Closes the foot of a food screw conveyor and carries its drive bearing housing. 300 a year.

- Datum: the tube's foot, z up the tube.
- Tube: bore 109 to 111 mm. A flange of 160 mm diameter round it has its face at z = 0, with four M8 bolts on a 140 mm circle.
- The inlet and drain openings begin at z = 19; nothing may collect below that.
- A rubber ring, 8 mm free, fills the gap outside 120 mm diameter and is to be squeezed to 7.
- A 24 mm shaft turns at 310 rpm through the plate. It needs two lip seals, 24 x 40 x 7.
- Below, the bearing housing must be centred by its 52 mm bore, and is held by four M6 screws on a 76 mm circle, which reach 10 mm in.
- O-ring available: 100 x 6 mm.

Any space below the drain would hold wash water, so the plate has a 108.5 mm spigot that fills the tube up to z = 19. The O-ring's groove has a 100.5 mm floor and begins 3.5 mm from the spigot's end, so only a thin gap there, and the hollow of the upper seal, can still hold water. Over the range of stock bores it is squeezed by 12 to 29%.

A 120 mm land seats metal to metal on the flange at z = 0. The outer flange, 10 mm thick, stands back by 7 mm, so the rubber ring is squeezed by exactly 1 mm however hard the bolts are pulled.

Both seals sit in a 40 mm bore, entered from below through a cone, under a 2 mm lip that leaves 0.5 mm round the shaft. A register of 51.94 mm, 4 mm long, centres the housing. Register and seal seat are turned in one chucking, so seals and bearings share an axis. The M6 threads are blind, 12 mm deep, so they open no leak. The material is 304.

The model, in FreeCAD:

```python
"""End plate. Seats on the foot flange, plugs the tube's foot, holds the two seals and centres the housing."""

import math

import FreeCAD as App
import Part
from FreeCAD import Vector

M8_CLEAR = 9
THROAT_Z, THROAT_RUN = 110, 76
WINDOW_D = 106                                  # inlet and outlet openings
FLOOR_Z = THROAT_Z - (THROAT_RUN + WINDOW_D) / 2  # inlet and clean-out begin at the end plate's face, so that the foot drains
FLANGE_D = 160
TIE_PCD = 140
GASKET_SET = 7
LAND_D, FOOT_SPIGOT_D = 120, 108.5              # the seat on the foot flange, and the spigot that fills the tube's foot
O_GROOVE_D = 100.5
O_GROOVE_Z = 8
O_GROOVE_W = 7.5
END_PLATE_T, REGISTER_D, REGISTER_L, LIP_T, LIP_D = 10, 51.94, 4, 2, 25
SEAL_D = 40
SEAL_W = 7
STEP_L = 3
SEAL_Z, SEAL_ENTRY_D = FLOOR_Z - LIP_T - 2 * SEAL_W, 42
HOUSING_Z = -GASKET_SET - END_PLATE_T
HOUSING_PCD = 76
HOUSING_TAP = 12
CHAMFER = 0.5


def turned(*outline):
    """A body of revolution about z, from its (radius, z) outline."""
    points = [Vector(r, 0, z) for r, z in outline]
    face = Part.Face(Part.makePolygon(points + points[:1]))
    return face.revolve(Vector(0, 0, 0), Vector(0, 0, 1), 360)


def bolt_circle(diameter, hole_d, depth):
    holes = []
    for angle in (45, 135, 225, 315):
        a = math.radians(angle)
        centre = Vector(diameter / 2 * math.cos(a), diameter / 2 * math.sin(a), HOUSING_Z)
        holes.append(Part.makeCylinder(hole_d / 2, depth, centre))
    return holes


plate = turned(
    # spigot and its O-ring groove
    (LIP_D / 2, FLOOR_Z),
    (FOOT_SPIGOT_D / 2 - CHAMFER, FLOOR_Z),
    (FOOT_SPIGOT_D / 2, FLOOR_Z - CHAMFER),
    (FOOT_SPIGOT_D / 2, O_GROOVE_Z + O_GROOVE_W),
    (O_GROOVE_D / 2, O_GROOVE_Z + O_GROOVE_W),
    (O_GROOVE_D / 2, O_GROOVE_Z),
    (FOOT_SPIGOT_D / 2, O_GROOVE_Z),
    (FOOT_SPIGOT_D / 2, 0),
    # land and flange
    (LAND_D / 2, 0),
    (LAND_D / 2, -GASKET_SET),
    (FLANGE_D / 2, -GASKET_SET),
    (FLANGE_D / 2, HOUSING_Z),
    # register
    (REGISTER_D / 2, HOUSING_Z),
    (REGISTER_D / 2, HOUSING_Z - REGISTER_L + CHAMFER),
    (REGISTER_D / 2 - CHAMFER, HOUSING_Z - REGISTER_L),
    # seal bore, up to the lip
    (SEAL_ENTRY_D / 2 + CHAMFER, HOUSING_Z - REGISTER_L),
    (SEAL_ENTRY_D / 2, HOUSING_Z - REGISTER_L + CHAMFER),
    (SEAL_ENTRY_D / 2, SEAL_Z - STEP_L),
    (SEAL_D / 2, SEAL_Z),
    (SEAL_D / 2, FLOOR_Z - LIP_T),
    (LIP_D / 2, FLOOR_Z - LIP_T),
)
plate = plate.cut(bolt_circle(TIE_PCD, M8_CLEAR, END_PLATE_T))
plate = plate.cut(bolt_circle(HOUSING_PCD, 6, HOUSING_TAP))  # M6

result = plate
Part.show(result)
```
